Beside a welding robot's elbow, a short toothed belt runs in a cast pod. The pod's end is open for fitting the belt, and this part closes it. 200 a year.

- The pod's end is machined flat, about 42 x 113 mm.
- Its opening is 27 x 78 mm, in the middle.
- Two M4 threads, 10 mm deep, lie on the long centre line, 46 mm either side of the middle.
- A 1 mm rubber gasket goes under the part.
- The part must not stand out over the edge of the pod.
- No load but the screws and an occasional knock; grinding dust and spatter outside.
- It comes off whenever the belt is inspected.

Nothing loads this lid, so it needs only to stay flat on a soft gasket. I cut it from 2 mm DC01 sheet by laser; a formed or cast lid would gain nothing over an opening 27 mm wide.

The outline is 40 x 106 mm with 6 mm corners. That stays inside the pod's face all round, by 1 to 3 mm, so no edge catches a sleeve or a cable. It covers the gasket by about 6 mm along the sides and 14 mm at the ends.

The ends are wider because the screws sit there: the middle of each 4.5 mm hole lies 7 mm from the opening and 7 mm from the end of the lid. Two screws hold it, so inspection is quick. Paint keeps off rust.

The model, in CadQuery:

```python
"""Belt cover."""

import cadquery as cq

CLEAR = {3: 3.4, 4: 4.5, 5: 5.5, 6: 6.6, 8: 9, 10: 11, 12: 13.5, 16: 18}
BELT_COVER_T = 2


def make_belt_cover():
    return (
        cq.Workplane("XY")
        .rect(40, 106)
        .extrude(BELT_COVER_T)
        .edges("|Z")
        .fillet(6)
        .faces(">Z")
        .workplane(origin=(0, 0, BELT_COVER_T))
        .pushPoints([(0, -46), (0, 46)])
        .hole(CLEAR[4])
    )


result = make_belt_cover()
```
